A stainless lead screw, 1,130 mm between its shoulders, spans an aluminium frame. A gearbox fixes one end lengthwise. This part holds the bearing at the other end, and must let it move as the two metals grow apart and the frame varies by a millimetre or so.

- Bearing: 6001-2RS, 12 x 28 x 8 mm, pressed on the shaft; its inner ring's shoulder is 17 mm across.
- Mounting: an 8 mm plate with four 5.5 mm holes on a 36 mm square about the axis; screws come through from the plate's far side. The shaft passes through the plate in a slot 18 mm wide, and the shoulder that the bearing sits against stands 2 mm beyond the plate.
- Radial load under 100 N, no thrust.
- Temperature from -15 to 40 °C, some damp.

Two go into each dock, 120 a year.

The bearing must slide, so its seat is longer than the bearing: 12 mm deep for an 8 mm ring, which gives 2 mm each way from the middle. Growth needs little of that. Over 55 K, aluminium and stainless steel differ by about 1,130 x 0.000007 x 55 = 0.4 mm. The rest takes up the frame.

The seat is bored to between 28.02 and 28.04 mm, a sliding fit for the outer ring, and opens toward the plate. From 20 °C down to -15 °C the aluminium closes on the steel ring by about 28 x 0.000011 x 35 = 0.01 mm, so a seat of 28.00 mm could grip it. Behind it 4 mm of metal remains, with a 22 mm bore that clears the inner ring and still backs the outer one.

Everything but the screw holes is round, so it is turned from 6061 bar, 64 mm across and 16 mm thick. The aluminium needs no coating here. Four M5 threads on the 36 mm square are drilled in a jig, with 4 mm of metal left outside them. M5 x 16 screws through the 8 mm plate find 8 mm of thread.

The part in FreeCAD (millimetres):

```python
"""Bearing flange."""

import FreeCAD as App
import Part
from FreeCAD import Vector

WORM_HOLES = 36
END_BEARING = (28, 8)
END_FLOAT = 2  # the far bearing slides this much each way in its seat
FLANGE_D, FLANGE_T, FLANGE_SEAT, FLANGE_BORE = 64, 16, (END_BEARING[0] + 0.02, END_BEARING[1] + 2 * END_FLOAT), 22
Z = Vector(0, 0, 1)
BOTH = (1, -1)


def holes(shape, points, d, depth, face=Z):
    """Holes from points on a face that looks toward `face`."""
    return shape.cut([Part.makeCylinder(d / 2, depth, p, -face) for p in points])


def square(along, z=0):
    """The four points of a square hole pattern."""
    return [Vector(i * along / 2, j * along / 2, z) for i in BOTH for j in BOTH]


flange = Part.makeCylinder(FLANGE_D / 2, FLANGE_T)
flange = holes(flange, [Vector(0, 0, 0)], *FLANGE_SEAT, -Z)  # 28.02 to 28.04, so that a 6001 slides in the cold too
rims = [e for e in flange.Edges if min(abs(e.CenterOfMass.z), abs(e.CenterOfMass.z - FLANGE_T)) < 0.001]
flange = flange.makeChamfer(0.5, rims)
flange = holes(flange, [Vector(0, 0, FLANGE_T)], FLANGE_BORE, FLANGE_T)
flange = holes(flange, square(WORM_HOLES, z=FLANGE_T), 5, FLANGE_T)

result = flange
Part.show(result)
```
